When a humanoid robot climbs steps, the front of its shank can knock against edges; this pad takes those knocks, but never the robot's weight. Counting from the knee axis, with y backward and z up, the shank's metal frame offers two M3 threads on its middle line, at y -50 and z -85 and -106, facing forward. A thin shell lies over the frame with its front at y -56 and has a 10.4 mm hole at each thread. The pad may reach forward to y -80 and must stay between z -15 and -140. It meets dust and rain, and we fit 100 a year.

A knock should go into the frame and not into the thin shell. The pad therefore stands on two posts of its own, 9.4 mm thick, that pass through the shell's holes to the frame, while its rim stays 0.5 mm clear of the shell's front.

It is printed in PA12 and painted, as 100 a year don't call for a mould. The front is 5 mm thick and the rim 7 mm; the back is hollowed 9.5 mm deep to save powder and weight.

Seen from ahead it is 116 mm high and tapers from 66 mm at the top to 52 at the bottom. Its front edges are rounded by 9 mm, so that it slides off a step's edge. The screws go in from the front through 6.4 mm wells and clamp 2 mm floors at the posts' feet, so the pad comes off without touching the shell.

CAD program (build123d, mm):

```python
"""Knee pad."""

from build123d import *

Y = Vector(0, 1, 0)
CUT = Mode.SUBTRACT


def seat(origin, out, toward=None):
    """A place on a face: its z points out of the face, and its -y toward the second direction, if one is given."""
    return Location(Plane(origin, z_dir=out) if toward is None else Plane(origin, x_dir=Vector(out).cross(Vector(toward)), z_dir=out))


def lifted(places, height):
    return [place * Pos(0, 0, height) for place in places]


def outline(*corners):
    """A polygon through corners (u, v), or (u, v, radius) where it is rounded."""
    face = Face(Wire.make_polygon([(*corner[:2], 0) for corner in corners]))
    for u, v, *radius in corners:
        if radius and radius[0]:
            face = face.fillet_2d(radius[0], [face.vertices().sort_by_distance((u, v, 0))[0]])
    return face


def across(axis, at, sketch):
    """A sketch in (y, z), (x, z) or (x, y), laid across that axis."""
    return Pos(axis * at) * ((Plane.YZ if axis.X else Plane.XZ if axis.Y else Plane.XY) * sketch)


def along(axis, start, end, sketch, mode=Mode.ADD):
    """Extrudes one sketch, or several, along an axis."""
    extrude([across(axis, start, face) for face in (sketch if isinstance(sketch, list) else [sketch])], amount=end - start, dir=axis, mode=mode)


def lathe(profile, place=Location()):
    """A round body from corners (radius, z) or (radius, z, rounding)."""
    return place * Solid.revolve(Plane.XZ * outline(*profile), 360, Axis.Z)


def drill(places, d, depth):
    """Holes that go down from each place."""
    add([lathe([(0, 0), (0, -depth), (d / 2, -depth), (d / 2, 0)], place) for place in places], mode=CUT)


CLEAR = {2: 2.4, 2.5: 2.9, 3: 3.4, 4: 4.5, 5: 5.5, 6: 6.6}
POST_D = 9.4
POST_WELL = 6.4
POST_FLOOR = 2
PAD_POSTS = [seat((0, -50, z), -Y) for z in (-85, -106)]

with BuildPart() as pad:
    along(Y, -71, -56.5, outline((-26, -134, 22), (26, -134, 22), (33, -18, 12), (-33, -18, 12)))
    fillet(pad.faces().sort_by(Axis.Y)[0].edges(), 9)
    along(Y, -66, -56.5, outline((-19, -127, 15), (19, -127, 15), (26, -25, 6), (-26, -25, 6)), CUT)
    add([post * Solid.make_cylinder(POST_D / 2, 17) for post in PAD_POSTS])
    drill(lifted(PAD_POSTS, 30), POST_WELL, 30 - POST_FLOOR)
    drill(lifted(PAD_POSTS, POST_FLOOR), CLEAR[3], POST_FLOOR)

result = pad.part
```
